- Needed: 2 a year, to tie floor, keel and hull together across the bilge of a small amphibious aircraft. Datum: the centreline, with heights above ground.
- Hull outside at this station, half width at height: about 177 at 470, 349 at 550, 480 at 640 and 540 at 750 mm. The skin is 3 mm thick, of carbon-epoxy on both sides of a foam core, with a glass ply where aluminium meets it; its exact line is supplied.
- The cabin floor lies on top, at 700.
- Two box beams, 40 wide and 60 high, run through at ±225 with their tops at 700.
- A keel sheet, 1.5 mm thick, runs through on the centreline. It is notched from 560 upward to cross this part.
- Rigid foam is poured against both faces, except within 70 mm of the centreline, where bilge water must run aft.
- Load: the crew's 160 kg at 4 g in a hard landing, 6.3 kN, shared by the two beams.
- All neighbouring metal is weldable aluminium.

Hull, floor, beams and keel set the outline, which leaves the sheet and the drains to choose. I laser-cut it from 1.5 mm 5052, which welds well and resists wet bilges, so long as the glass ply keeps it off the hull's carbon.

Each beam presses with 3.1 kN on the sole of its notch, 40 × 1.5 mm, so 52 MPa. That is low enough for metal softened by a weld, and the foam on both faces steadies the thin sheet.

The beam notches are open at the top, with 0.2 mm of play. The keel's slot is 1.7 mm wide and runs from the bottom edge up to 560, so the two sheets cross like the parts of a crate.

Bilge water passes through two holes of 16 mm radius, 35 mm each side of the keel. Their centres lie only 11 mm above the skin, so they open through the bottom edge and leave no lip to hold a puddle. The hull itself holds one, though: its bottom rises aft, by 50 mm over a length of 1180, so with the craft level the water runs forward through these holes and lies ahead of the sheet. No drain here can cure that. The bilge pump's strainer, now aft of the sheet, must move to the low point ahead of it.

The model, in build123d:

```python
"""Mid bulkhead, drawn lying flat: x runs across from the centreline, y is the height above ground, and z runs forward from the aft face."""

import math
from functools import cache
from build123d import *

WATERLINES = [
    (420, -1480, -850, 122, -1220, 2.2, 1.8),  # aft of -850, measured along the craft, the hull's bottom rises
    (470, -1515, 330, 190, -1080, 2.2, 2.0),
    (550, -1570, 720, 350, -700, 2.0, 2.3),
    (640, -1630, 970, 480, -560, 2.0, 2.6),
    (750, -1700, 1105, 540, -520, 2.2, 2.8),
    (880, -1770, 1175, 572, -500, 2.25, 3.0),
    (1000, -1815, 1200, 593, -500, 2.25, 3.0),
    (1130, -1830, 1210, 607, -500, 2.25, 3.0),
    (1300, -1750, 1208, 607, -480, 2.3, 3.0),
    (1500, -1535, 1200, 584, -450, 2.4, 3.0),
    (1690, -1245, 1180, 520, -400, 2.4, 3.0),
    (1820, -1045, 1150, 455, -350, 2.35, 3.1),
    (1930, -920, 1105, 405, -280, 2.35, 3.2),
    (2040, -815, 1020, 360, -200, 2.4, 3.3),
    (2150, -690, 840, 290, -130, 2.4, 3.0),
    (2230, -500, 580, 180, -70, 2.3, 2.5),
    (2266, -290, 330, 80, -20, 2.1, 2.1),
    (2275, -110, 120, 20, 0, 2.0, 2.0),
]
SKIN, BOND = 3, 0.1
PLATE = 1.5
FLOOR_Z = 700
MID_Y = -560
KEEL_SLOT_Z = 560
SLOT_PLAY = 0.2
BEAM_X = 225
BEAM_W = 40
FLOOR_BEAM_H = 60
LIMBER_X = 35
LIMBER_R = 16


def faired_face(*runs):
    """A face bounded by a fair curve through each run of points, and straight lines from run to run."""
    curves = [Edge.make_spline([Vector(*p) for p in run]) for run in runs if len(run) > 1]
    face = Face(Wire(curves + [Edge.make_line(runs[k - 1][-1], run[0]) for k, run in enumerate(runs)]))
    return face if face.normal_at().Z > 0 else -face


def opposite(points):
    return [(-p[0], *p[1:]) for p in reversed(points)]


def faired(rows, section, count):
    """Sections at even steps, on curves that pass through the rows and never overshoot them."""
    steps = [sum((p - q).length for p, q in zip(section(*a), section(*b))) for a, b in zip(rows, rows[1:])]
    rates = [[(v - u) / h for u, v in zip(a, b)] for a, b, h in zip(rows, rows[1:], steps)]
    slopes = [rates[0], *([2 * p * q / (p + q) if p * q > 0 else 0 for p, q in zip(a, b)] for a, b in zip(rates, rates[1:])), rates[-1]]
    out = []
    for i in range(count):
        s, k = i * sum(steps) / (count - 1), 0
        while k < len(steps) - 1 and s > steps[k]:
            s, k = s - steps[k], k + 1
        t, h = s / steps[k], steps[k]
        out.append(section(*[(1 + 2 * t) * (1 - t) ** 2 * a + t * (1 - t) ** 2 * h * p + t * t * (3 - 2 * t) * b + t * t * (t - 1) * h * q
                             for a, b, p, q in zip(rows[k], rows[k + 1], slopes[k], slopes[k + 1])]))
    return out


def oval(fore=2.0, aft=2.0, count=24):
    """Points (across, along) round a unit oval from its tail; a fullness of 2 is a circle."""
    for k in range(count):
        s, c = math.sin(math.tau * k / count), math.cos(math.tau * k / count)
        n = aft if c > 0 else fore
        r = (abs(c) ** n + abs(s) ** n) ** (-1 / n)
        yield r * s, r * c


def inset_rings(rings, depth, ends):
    """The rings moved inward, square to their surface. The first and last stay flat, and move in by ends."""
    out = []
    for i, ring in enumerate(rings):
        before, after, moved = rings[max(i - 1, 0)], rings[min(i + 1, len(rings) - 1)], []
        flat = (ring[len(ring) // 2] - ring[0]).cross(ring[len(ring) // 4] - ring[0]).normalized()
        for k, p in enumerate(ring):
            along = after[k] - before[k]
            step = (ring[(k + 1) % len(ring)] - ring[k - 1]).cross(along).normalized() * depth
            if i in (0, len(rings) - 1):
                step += along * (((-ends if i else ends) - step.dot(flat)) / along.dot(flat))
            moved.append(p + step)
        out.append(moved)
    return out


def through(sections):
    """A solid lofted through closely spaced sections, each a loop of as many edges."""
    strips = [Face.make_surface_from_curves(a, b) for pair in zip(sections, sections[1:]) for a, b in zip(*pair)]
    caps = [Face(Wire(sections[k])) for k in (0, -1) if sections[0] is not sections[-1]]
    solid = Solid(Shell(strips + caps))
    return solid if solid.volume > 0 else Solid(solid.wrapped.Reversed())


def quarters(ring):
    """A fair curve round a ring of points, in four arcs."""
    n, p = len(ring) // 4, ring * 2
    slope = lambda k: ((p[k + 1] - p[k - 1]) * 8 - (p[k + 2] - p[k - 2])) / 12
    return [Edge.make_spline(p[k:k + n + 1], [slope(k), slope(k + n)], parameters=list(range(n + 1)), scale=False) for k in range(0, len(ring), n)]


def lofted(rings, endless=False):
    sections = [quarters(ring) for ring in rings]
    return through(sections + sections[:1] * endless)


def waterline(z, nose, tail, half, widest, fore, aft):
    return [Vector(half * u, widest + v * (tail - widest if v > 0 else widest - nose), z) for u, v in oval(fore, aft)]


@cache
def body_rings(inset=0):
    return inset_rings(body_rings(), inset, inset) if inset else faired(WATERLINES, waterline, 120)


@cache
def body(inset=0):
    return lofted(body_rings(inset))


@cache
def body_strips(inset):
    return [(face, face.bounding_box(optimal=False)) for face in body(inset).faces()]


def on_body(start, way, inset=0):
    """Where a ray from inside meets the body, and the outward normal there."""
    start, way = Vector(start), Vector(way)
    skin = body(inset) if way.Z else Compound([face for face, box in body_strips(inset) if box.min.Z <= start.Z <= box.max.Z])
    point, normal = max(skin.find_intersection_points(Axis(start, way)), key=lambda hit: (hit[0] - start).dot(way))
    return point, normal * math.copysign(1, normal.dot(way))


def stations(a, b, count):
    return [a + (b - a) * k / (count - 1) for k in range(count)]


DOWN = (0, 0, -1)


@cache
def limber_z(y):
    return on_body((LIMBER_X, y, FLOOR_Z), DOWN, SKIN)[0].Z + 11


def limber_holes(y):
    """Let bilge water through a frame on each side of the keel."""
    with BuildSketch() as holes, Locations((LIMBER_X, limber_z(y)), (-LIMBER_X, limber_z(y))):
        Circle(LIMBER_R)
    return holes.sketch


def frame_slots():
    """Ways for the keel and the floor beams."""
    with BuildSketch() as slots:
        Rectangle(PLATE + SLOT_PLAY, 2 * KEEL_SLOT_Z)
        with Locations((BEAM_X, FLOOR_Z - FLOOR_BEAM_H / 2), (-BEAM_X, FLOOR_Z - FLOOR_BEAM_H / 2)):
            Rectangle(BEAM_W + SLOT_PLAY, FLOOR_BEAM_H + SLOT_PLAY)
    return slots.sketch


half = [tuple(on_body((0, MID_Y + PLATE, FLOOR_Z), Vector(DOWN).rotate(Axis.Y, -a), SKIN + BOND)[0])[::2] for a in stations(1, 90, 46)]
with BuildPart() as bulkhead:
    with BuildSketch():
        add(faired_face(opposite(half) + half))
        add([frame_slots(), limber_holes(MID_Y)], mode=Mode.SUBTRACT)
    extrude(amount=PLATE)

result = bulkhead.part
```
